Two charging contacts at a robot's rear need a carrier that keeps them apart from each other and from the steel chassis. The supply is 24 V, 7 A.

Datum: the point midway between the contacts. Each contact has a 20 mm head, 1.5 mm thick, and an M5 stud pointing inwards; they sit 22 mm to either side. The chassis offers two steel tabs, 16 mm wide, with M4 nuts 47 mm to either side; screws come from outside with heads 2.2 mm high. From the tabs' face to the inside of the plastic skirt there are 6.5 mm, and the height available is 40 mm. The contact faces should end 2 mm short of the skirt's inside.

The dock's sprung pads press with 10 N on each contact every time the robot parks. We make 1,000 robots a year, each with one carrier.

The depth settles itself: 6.5 mm less 2 mm of gap and a 1.5 mm contact head leaves a plate 3 mm thick. The M4 heads then clear the skirt by 1.3 mm.

Black ABS sheet insulates and is stiff enough. It must be a flame-retardant grade, UL 94 V-0: a dirty or worn contact runs hot at 7 A, and the robot charges with nobody by. With the plate resting at its screws, 10 N acts 25 mm from each: 250 N mm on a section of 40 mm³ through the contact's hole, about 6 MPa. A flat shape with four holes is cut on the router, with no mould to pay for. A laser won't do: it melts the edges of ABS and drives hydrogen cyanide out of it.

I make it 112 × 32 mm with 8 mm corners. That covers both tabs and leaves 6 mm round each contact head above and below. Between the heads there are 24 mm of plastic, and 11 mm from a head to the nearest screw head. The holes are 5.5 mm for the studs and 4.5 for the screws.

The model, in OpenSCAD:

```openscad
// Dock block.

$fn = 96;

clear_4 = 4.5;
clear_5 = 5.5;
dock_x = 22;
dock_block = [112, 32, 3];
dock_tab_x = 47;
corner_r = 8;
eps = 0.01;

module pair(pitch) {
    for (x = [-pitch / 2, pitch / 2])
        translate([x, 0, 0])
            children();
}

module contacts() {
    pair(2 * dock_x)
        children();
}

module dock_screws() {
    pair(2 * dock_tab_x)
        children();
}

module hole(d) {
    translate([0, 0, -eps])
        cylinder(d = d, h = dock_block[2] + 2 * eps);
}

difference() {
    linear_extrude(height = dock_block[2])
        offset(r = corner_r)
            square([dock_block[0] - 2 * corner_r, dock_block[1] - 2 * corner_r], center = true);

    contacts()
        hole(clear_5);
    dock_screws()
        hole(clear_4);
}
```
